Spring contact for pins 1, 4 and 7 of an RJ45 jack, three in each, 1,500,000 a year. Measure x from the pin's own lane, y rearward from the jack's face and z up from the face's middle, in mm.

- The plug comes from the front. Its blade meets the spring at y 8 and lifts the underside from z 1.27 to 1.77. Force: 0.7 to 1.5 N, for 750 matings.
- The tip rests in a comb slot 0.6 wide, y 10.75 to 11.85, floor at z 0.13.
- The tail is held in plastic from y 9 and soldered in a 0.7 hole at x 1.02, z 5.2, through a board from y 12.8 to 13.8.
- Like springs stand at 1.02 pitch. The next pin's tail crosses underneath to x 0.
- Room: behind y 1.2 and below an earthed roof at z 7.15.
- Current 1.5 A; 1,000 V DC to its neighbours.

A spring that points forward would stub on the plug, so the tail runs forward over the port, turns down in a hairpin and slopes back at 20° into the comb.

I stamp it from 0.4 mm phosphor bronze, spring temper, and plate it with gold on nickel. At about 1.05 N, 6.5 mm from the front bend, the moment is 6.8 N·mm. A strip 0.45 mm wide would see 570 MPa there; widened to 0.65 mm it sees 390. That still leaves 0.37 mm to the next hairpin. The bends have an inner radius of 0.8 mm, twice the thickness.

I form the free leg 3° steeper than it sits in the jack, at 23°. The program draws the spring so, before it is fitted, with its tip 0.5 mm below the comb's floor. Formed at 20°, the tip just touches the floor and the spring is too soft: the blade's 0.5 mm lift gives only about 0.5 to 0.8 N, depending on friction, and the need is at least 0.7 N. At 23° the comb holds the leg up by about 0.35 mm at the blade, and this preload brings the force to about 1.05 N.

Behind the hairpin the strip narrows to 0.45 mm and steps 1.02 mm sideways between y 4.4 and 6.3, to reach its hole above the crossing neighbour. Its section of 0.18 mm² gives about 12 milliohms, or 27 mW at 1.5 A.

CAD program (OpenSCAD, mm):

```openscad
// Upper contact, drawn as formed; in the jack the comb lifts its free leg by 3 degrees.

$fn = 96;

PLAY = 0.1;
NOSE_W = 14.5;
FACE_T = 1.2;
PITCH = 1.02;
ROOM_Z = 7.15;
BOARD_T = 1;
BOARD_Y = 12.8;
BOARD_BACK = BOARD_Y + BOARD_T;
TAIL_OUT = 0.5;
CONTACT_T = 0.4;
CONTACT_W = 0.45;
CONTACT_R = 0.8;
CONTACT_SLOPE = 20;  // in the jack
CONTACT_PRELOAD = 3;  // degrees steeper as formed, so that the comb preloads the leg
// corners of the centre line; the comb's lift takes the tip to 11.2
KNEE = [1.5, 3.85];
CROOK = [2.65, 6.35];
LEVEL_Y = 7;
CONTACT_TIP = 11;
// wider where it bends most
HAIRPIN_W = 0.65;
HAIRPIN_END = 3.8;
JOG_Y = 4.4;
JOG_END = 6.3;
UPPER_LEVEL = 5.2;
LOWER_LEVEL = 3.4;
eps = 0.01;

function reversed(list) = [for (i = [len(list) - 1 : -1 : 0]) list[i]];
function unit(v) = v / norm(v);
function left(v) = [-v[1], v[0]];

// Arc of radius r round corner b of the line a-b-c, shifted to the left by d.
function bend(a, b, c, r, d) =
    let (
        u = unit(b - a),
        v = unit(c - b),
        turn = atan2(cross(u, v), u * v),
        s = sign(turn),
        centre = b - u * r * tan(abs(turn) / 2) + s * r * left(u),
        heading = atan2(u[1], u[0]),
        steps = ceil(abs(turn) * $fn / 360)
    )
    [for (i = [0 : steps])
        let (t = heading + turn * i / steps)
        centre - (s * r - d) * [-sin(t), cos(t)]];

// One side of a bent strip, at distance d to the left of its centre line.
function strip_side(points, r, d) =
    let (n = len(points) - 1)
    concat(
        [points[0] + d * left(unit(points[1] - points[0]))],
        [for (i = [1 : n - 1])
            each bend(points[i - 1], points[i], points[i + 1], r, d)],
        [points[n] + d * left(unit(points[n] - points[n - 1]))]
    );

// A wide bent strip along a centre line in the y-z plane.
module strip(points, radius, thickness) {
    r = radius + thickness / 2;
    rotate([90, 0, 90])
        linear_extrude(NOSE_W, center = true)
            polygon(concat(
                strip_side(points, r, thickness / 2),
                reversed(strip_side(points, r, -thickness / 2))
            ));
}

// Extrudes the plan of a lane between two values of z.
module upward(lane, z) {
    translate([0, 0, z[0]])
        linear_extrude(z[1] - z[0])
            polygon(concat(
                [for (p = lane) [p[1] + p[2] / 2, p[0]]],
                [for (p = reversed(lane)) [p[1] - p[2] / 2, p[0]]]
            ));
}

function contact_line(level) = [
    [BOARD_BACK + TAIL_OUT, level],
    [LEVEL_Y, level],
    CROOK,
    KNEE,
    [CONTACT_TIP, KNEE[1] - (CONTACT_TIP - KNEE[0]) * tan(CONTACT_SLOPE + CONTACT_PRELOAD)]
];

// Places along y, each with the middle and the width of the contact there.
function contact_lane(jog) = [
    [FACE_T, 0, HAIRPIN_W],
    [HAIRPIN_END, 0, HAIRPIN_W],
    [JOG_Y, 0, CONTACT_W],
    [JOG_END, jog, CONTACT_W],
    [BOARD_BACK + TAIL_OUT, jog, CONTACT_W]
];

between = LOWER_LEVEL - CONTACT_T / 2 - PLAY;

intersection() {
    // the sloping leg, and the run over it
    union() {
        upward(contact_lane(0), [-ROOM_Z, between + eps]);
        upward(contact_lane(PITCH), [between, ROOM_Z]);
    }
    strip(contact_line(UPPER_LEVEL), CONTACT_R, CONTACT_T);
}
```
